The back of a mains-powered bench instrument must let 600 W of warm air out through three 92 mm fans (screws on an 82.5 mm square), while other air should enter only at the front. With x from the middle and heights from the bench, M4 screws join it and an outer sill to the base pan (±70, ±210; 38), a laser shelf (±60; 425), a roof rail (22, 42; 600.5), an exhaust hood (±105; 586) and two covers (±264; 255, 570), fitted last; the laser's outlet, 120 x 24 mm inside, ends against the sheet at (0; 577) and blows through it into the hood, which hides x ±132 from 561 to 611. It also holds a C14 inlet, two M12 fuse holders with 11 mm flats, a 9-pin serial socket, a USB socket, a cable clip and two M4 earth studs, and fits between covers 557 mm apart and below 638 mm; 500 a year.

One sheet has to carry the fans, the sockets and the ends of shelf, rail and hood. I use 1.5 mm galvanised DX51D, laser cut, because nearly all the work is holes. It stays unpainted, so the earth studs sit on conducting metal. Both sides are folded forward by 19.5 mm to stiffen a panel 552 mm wide and 603.5 mm high.

The fans blow through 88 mm holes at (±187; 507) and (-187; 399). The upper two end 8 mm below the hood and 9 mm outside it.

The covers go on last, when no hand can reach inside, so their four holes are sized for clinch nuts. The fuse holders' holes have flats 11.3 mm apart, which stop the holders turning as their nuts are tightened.

A row of 49 slots, 5 x 40 mm, lies at height 110. Through it the fans also draw some air in at the back, so the wish for front intake only is missed in part. To meet it, the row must be left out of the sheet.

The part in build123d (millimetres):

```python
"""Rear panel."""

from build123d import *

HALF = 280
DEPTH = 690
HEIGHT = 640
SHEET = 1.5
FOOT = 20
BOTTOM = FOOT - SHEET
BACK = DEPTH - 2 * SHEET
TOP_SEAM = 32
PAN_ROW = 38
PAN_SCREWS = (-210, -70, 70, 210)
COVER_X, COVER_ROWS = 264, (255, 570)
TAPE_GAP = 3
RAIL_Z = HEIGHT - SHEET - TAPE_GAP
FAN_PITCH = 82.5
FAN_HOLE = 88
REAR_FANS = [(187, 507), (-187, 507), (-187, 399)]
VENT_Z, VENT, VENT_PITCH, VENTS = 110, (5, 40), 10, 49
INLET, FUSES, SERIAL = (-190, 175), [(-175, 216), (-205, 216)], (-198, 252)
SERIAL_SPAN = 12.5
HOLDER_FLATS = 11
USB, USB_SPAN = (60, 390), 14
EARTHS = [(-125, 175), (-100, 175)]
HOOD_SCREWS = [(x, 586) for x in (-105, 105)]
SHELF_Z, SHELF_W, RAIL_W, BEAM_DROP = 460, 150, 50, 35
OUTLET = (120, 24)
OUTLET_Z = 577
CLIP_AT = (166, 347)
CUT = Mode.SUBTRACT
CLEAR = {3: 3.4, 4: 4.5, 5: 5.5, 6: 6.6}
CLINCH = {3: (4.2, 6.3, 1.5), 4: (5.4, 7.9, 2), 6: (8.7, 11, 4)}  # shank, body, height


def square(pitch, x=0, y=0):
    return [(x + a * pitch / 2, y + b * pitch / 2) for a in (-1, 1) for b in (-1, 1)]


def wall(y):
    """Upright plane at y, with x and z as its axes; it faces the front."""
    return Plane.XZ.offset(-y)


def bent(plane, points, start, end, t=SHEET, r=None):
    """A sheet whose middle runs through points, with inside radius r, from start to end along the plane's normal."""
    with BuildPart(mode=Mode.PRIVATE) as strip:
        with BuildLine(mode=Mode.PRIVATE) as middle:
            FilletPolyline(*points, radius=(r or t) + t / 2)
        with BuildSketch(plane.offset(start)):
            for side in (Side.LEFT, Side.RIGHT):
                add(Face(middle.wire().offset_2d(t / 2, side=side)))
        extrude(amount=end - start, dir=plane.z_dir)
    return strip.part


def pins(plane, points, d, depth):
    """Cutters for holes that go down from plane."""
    return [Solid.make_cylinder(d / 2, depth, Plane(plane.from_local_coords(p), z_dir=-plane.z_dir)) for p in points]


PAN_NUTS = [(x, PAN_ROW) for x in PAN_SCREWS]
SHELF_NUTS = [(x, SHELF_Z - BEAM_DROP) for x in (15 - SHELF_W / 2, SHELF_W / 2 - 15)]
RAIL_NUTS = [(TOP_SEAM + x, RAIL_Z - BEAM_DROP) for x in (15 - RAIL_W / 2, RAIL_W / 2 - 15)]
COVER_HOLES = [(x, z) for x in (-COVER_X, COVER_X) for z in COVER_ROWS]
INLET_HOLES, SERIAL_HOLES, USB_HOLES = [[(x - span, z), (x + span, z)] for (x, z), span in ((INLET, 20), (SERIAL, SERIAL_SPAN), (USB, USB_SPAN))]

m, half, flatted = SHEET / 2, HALF - 4, Circle(6.2) & Rectangle(HOLDER_FLATS + 0.3, 13)
with BuildPart() as panel:
    add(bent(Plane.XY, [(m - half, BACK - 18), (m - half, BACK + m), (half - m, BACK + m), (half - m, BACK - 18)], BOTTOM + 9, HEIGHT - 9))
    with BuildSketch(wall(BACK)):
        with Locations((0, VENT_Z)):
            with GridLocations(VENT_PITCH, 0, VENTS, 1):
                SlotOverall(VENT[1], VENT[0], rotation=90)
        for centre, size in (((0, OUTLET_Z), OUTLET), (INLET, (28, 20.5)), (SERIAL, (20, 11.4)), (USB, (19, 15))):  # exhaust, IEC C14 inlet, D-sub 9, USB
            with Locations(centre):
                RectangleRounded(*size, 2)
        with Locations(SERIAL):
            SlotCenterToCenter(2 * SERIAL_SPAN, 3.1)
        with Locations(*FUSES):
            add(flatted)
    extrude(amount=-SHEET, mode=CUT)
    screws = PAN_NUTS + SHELF_NUTS + RAIL_NUTS + HOOD_SCREWS + [p for fan in REAR_FANS for p in square(FAN_PITCH, *fan)]
    for points, d in ((REAR_FANS, FAN_HOLE), (screws, CLEAR[4]), (COVER_HOLES, CLINCH[4][0]), (INLET_HOLES + USB_HOLES + [CLIP_AT], CLEAR[3]), (EARTHS, 4)):
        add(pins(wall(BACK), points, d, SHEET), mode=CUT)

result = panel.part
```
